A worm gearmotor has to be fixed to four plastic bosses in a litter box's drive housing. Measured from its shaft, the bosses are at (-27.4, -2.8), (-5.4, -30.8), (50.6, -31.8) and (50.6, 16.2) mm, for 3.5 mm screws. The gearbox has M4 threads at (-12, ±14) and (28, ±14), and a 14 mm bush that stands 2 mm proud. Its face and the bosses' ends lie in one plane, and a large gear turns 6 mm behind that plane. The motor's round body, 31 mm across, starts 39 mm to the right of the shaft with its middle 7 mm below it, and stands 1.5 mm behind the plane. The pinion's teeth push with up to 345 N, 12 mm behind the plane, and the motor reacts with 4.4 N m. The gears accept 0.3 mm of error in their centre distance. It is dry inside; 60,000 a year are needed.

Gearbox and bosses end in one plane, so a flat plate joins them and needs no bend. The tooth force acts behind it and tries to tilt the motor, which is why I use steel. With 2 mm of it, M4 heads 3.1 mm high still leave 0.9 mm to the gear.

A 14.2 mm hole takes the gearbox's bush, so the bush sets the shaft's place and the screws only clamp. The boss holes are 3.9 mm for 3.5 mm screws; their 0.2 mm of play and the bush's 0.1 mm just keep within the permitted error.

A compound die pierces all nine holes and blanks the outline in one stroke, so their positions don't drift. The outline is about 90 by 58 mm with two slanting corners and a notch that clears the motor's body. At least 3 mm of metal stays beside each hole, and all corners have a 3 mm radius. Galvanised sheet needs no further coating.

The model, in build123d:

```python
"""Motor plate."""

from functools import cache
from math import cos, radians, sin
from build123d import *

LARGE_CLEAR = 3.9
M4_CLEAR = 4.5
MODULE = 1.5
PINION_TEETH = 17
WHEEL_TEETH = 85
PINION_ANGLE = 230
GEARBOX_HOLES = [(x, z) for x in (-12, 28) for z in (-14, 14)]
PLATE_T = 2
PLATE_SCREWS = [(-86, -52), (-64, -80), (-8, -81), (-8, -33)]


def sind(angle):
    return sin(radians(angle))


def cosd(angle):
    return cos(radians(angle))


def at_angle(r, angle):
    """Sketch x and y of a point at r from the large gear's axis."""
    return r * sind(angle), r * cosd(angle)


PINION = at_angle(MODULE * (PINION_TEETH + WHEEL_TEETH) / 2, PINION_ANGLE)
MOTOR_SCREWS = [(PINION[0] + x, PINION[1] + z) for x, z in GEARBOX_HOLES]
PLATE_CORNERS = [(-92, -46), (-92, -59), (-68, -86), (-2, -86), (-2, -66), (-21, -66), (-21, -46), (-2, -46), (-2, -28), (-76, -28)]
PLATE_CORNER_R, PLATE_BORE = 3, 14.2
PLATE_HOLES = [([PINION], PLATE_BORE), (MOTOR_SCREWS, M4_CLEAR), (PLATE_SCREWS, LARGE_CLEAR)]


@cache
def make_motor_plate():
    """Stamped; the gearmotor is screwed to it and located by its bush.
    The origin is on the large gear's axis, and the shaft is at PINION, (-58.6, -49.2). The face at z = 0 looks to the gear, that at z = 2 lies on the gearbox"""
    with BuildPart() as plate:
        with BuildSketch() as outline:
            Polygon(*PLATE_CORNERS, align=None)
            fillet(outline.vertices(), PLATE_CORNER_R)
            for spots, d in PLATE_HOLES:
                with Locations(*spots):
                    Circle(d / 2, mode=Mode.SUBTRACT)
        extrude(amount=PLATE_T, dir=(0, 0, 1))
    return plate.part


result = make_motor_plate()
```
